- Covers the front of a cleaning robot between its bumper and a light band; takes kicks, trolley wheels and mop water.
- Datum: floor and centreline; forward distances from the robot's vertical axis.
- Outer line, across and forward: 0, 380; ±130, 378; ±178, 376; ±210, 371; ±232, 360; ±246, 341; ±251, 317; ±254, 262.
- Bumper below: top at 79 high; it slides 8 mm back underneath.
- Light band above: starts at 226.
- Side panels: the middle of the seam to them slants from 280 forward at 80 high to 254 forward at 226.
- A rail behind offers a face 3.1 mm inside the outer line, from 206 high upward.
- 200 a year, and no large injection mould.

The outline curves in plan but stands upright, so I form it from 3 mm ABS pulled toward the front. Its sides spread by about 3 degrees toward the back, enough to release from the tool. A router then cuts the slanting ends, 0.5 mm short of the seam's middle.

The lower edge is at 80 mm, 1 mm over the bumper, so the bumper can slide beneath it. The upper edge stops 0.2 mm under the light band.

Only the top 20 mm is bonded to the rail. The rest hangs free, and the tight corners stiffen it; a kick flexes the wall instead of breaking a screw boss. Each corner has a blind recess 5 mm deep with a rib along its middle. No opening goes through, so mop water can get in only at the skirt's edges, mainly under its two ends, where the bumper stops about 15 mm short of the side panels, and through the 1 mm gaps over the bumper and at the side panels.

The part in FreeCAD (millimetres):

```python
"""Skirt. Z counts up from the floor, and forward is -Y. The belt is the robot's wide lower body, bevelled at its top; the skirt follows its outline."""

import math
import FreeCAD as App
import Part
from FreeCAD import Vector

WALL = 3                     # formed ABS
SEAM = 0.5                   # each cover stands back this far from a seam
BELT_ROWS = [(0, -380, 289, 41), (70, -379.5, 289, 41), (130, -378, 289, 41), (178, -376, 289, 41), (210, -371, 289, 42), (232, -360, 289, 43), (246, -341, 291, 43),
             (251, -317, 299, 41), (252.8, -290, 322, 38), (254.3, -262, 367, 35), (255, -226, 445, 31), (253, -188, 524, 25), (250, -145, 607, 20),
             (247, -98, 691, 14), (244.5, -50, 761, 10), (243, 2, 829, 7), (241, 54, 889, 6)]
BAND_Z = (226, 248)
SKIRT_Z = 80
Z = Vector(0, 0, 1)


def sin(degrees):
    return math.sin(math.radians(degrees))


def cos(degrees):
    return math.cos(math.radians(degrees))


def tan(degrees):
    return math.tan(math.radians(degrees))


def block(x, y, z):
    """A box between pairs of limits."""
    (x0, x1), (y0, y1), (z0, z1) = sorted(x), sorted(y), sorted(z)
    return Part.makeBox(x1 - x0, y1 - y0, z1 - z0, Vector(x0, y0, z0))


def above(point, normal, gap=0):
    """All that lies over a plane."""
    space = block((-900, 900), (-1500, 1500), (gap, 1500))
    space.Placement = App.Placement(point, App.Rotation(Z, normal))
    return space


def spline(points, steps):
    curve = Part.BSplineCurve()
    curve.interpolate(Points=points, Parameters=steps)
    return curve.toShape()


def belt_edge(inset, level):
    """The belt's outline from side to side at a height."""
    rows = [(-x, y, z, a) for x, y, z, a in BELT_ROWS[:0:-1]] + BELT_ROWS
    points = [Vector(*r[:3]) for r in rows]
    steps = [0.0]
    for a, b in zip(points, points[1:]):
        steps.append(steps[-1] + (b - a).Length)
    edge, moved = spline(points, steps), []
    for p, step in zip(points, steps):
        out = edge.tangentAt(step).cross(Z).normalize()
        q = p - out * inset
        moved.append(Vector(q.x, q.y, level))
    return spline(moved, steps)


def closed(edge):
    """A wire of an edge and the straight line between its ends."""
    start, end = edge.valueAt(edge.FirstParameter), edge.valueAt(edge.LastParameter)
    return Part.Wire([edge, Part.makeLine(end, start)])


def belt_prism(inset, z0, z1):
    return Part.Face(closed(belt_edge(inset, z0))).extrude(Vector(0, 0, z1 - z0))


FIT = 0.2                                     # play round what is let into a cover
SKIRT_END = ((-280, SKIRT_Z), (-254, BAND_Z[0]))
VENT_Z, VENT_DEEP, VENT_RIB, VENT_X, VENT_SLANT = (134, 174), 5, (147, 161), (136, 178), 25
VENT_END = (249.5, -329)


def belt_y(x):
    z = BAND_Z[0] + 5
    line = Part.makeLine(Vector(x, -500, z), Vector(x, 0, z))
    return min(v.Y for v in line.common(belt_prism(0, *BAND_Z)).Vertexes)


def belt_band(rows):
    """A solid round the belt's outline through (inset, height) rows."""
    wires = []
    for inset, z in rows:
        edge = belt_edge(inset, z)
        start, end = [edge.getParameterByLength(edge.Length * part) for part in (0.2, 0.8)]
        wires.append(closed(edge.Curve.toShape(start, end)))
    return Part.makeLoft(wires, True, True)


def vent(inset):
    """The slotted recess in the skirt's left corner, with a rib along its middle."""
    lip, (z0, z1), (r0, r1) = inset * tan(22.5), VENT_Z, VENT_RIB

    def ramp(x, way):
        return above(Vector(x, belt_y(x), z0), Vector(way * cos(VENT_SLANT), -2.2, -way * sin(VENT_SLANT)), -inset)

    rib = belt_band([(inset + VENT_DEEP + 1, r0 - 1 + lip), (inset + 2, r0 + 3 + lip), (inset + 2, r1 - 3 - lip), (inset + VENT_DEEP + 1, r1 + 1 - lip)])
    rib = rib.cut(ramp(VENT_X[1], -1))
    part = block((100, 280), (-400, -290), (z0 - 2.5 - lip, z1 + 2.5 + lip))
    part = part.cut(belt_band([(inset - 3, z0 - 3 - lip), (inset + VENT_DEEP, z0 + VENT_DEEP - lip), (inset + VENT_DEEP, z1 - VENT_DEEP + lip), (inset - 3, z1 + 3 + lip)]))
    part = part.cut(rib)
    part = part.common(ramp(VENT_X[0], 1))
    return part.common(above(Vector(*VENT_END, 0), Vector(0.35, -1, 0), -inset))


def skirt_form(inset):
    recess = vent(inset)
    part = belt_prism(inset, SKIRT_Z - 15, BAND_Z[0] + 15)
    return part.cut(recess).cut(recess.mirror(Vector(0, 0, 0), Vector(1, 0, 0)))


(y0, z0), (y1, z1) = SKIRT_END
profile = [(-400, z0), (y0 - SEAM, z0), (y1 - SEAM, z1 - FIT), (-400, z1 - FIT), (-400, z0)]
side = Part.Face(Part.makePolygon([Vector(-300, y, z) for y, z in profile]))
part = skirt_form(0).common(side.extrude(Vector(600, 0, 0)))
part = part.cut(skirt_form(WALL))

result = part
Part.show(result)
```
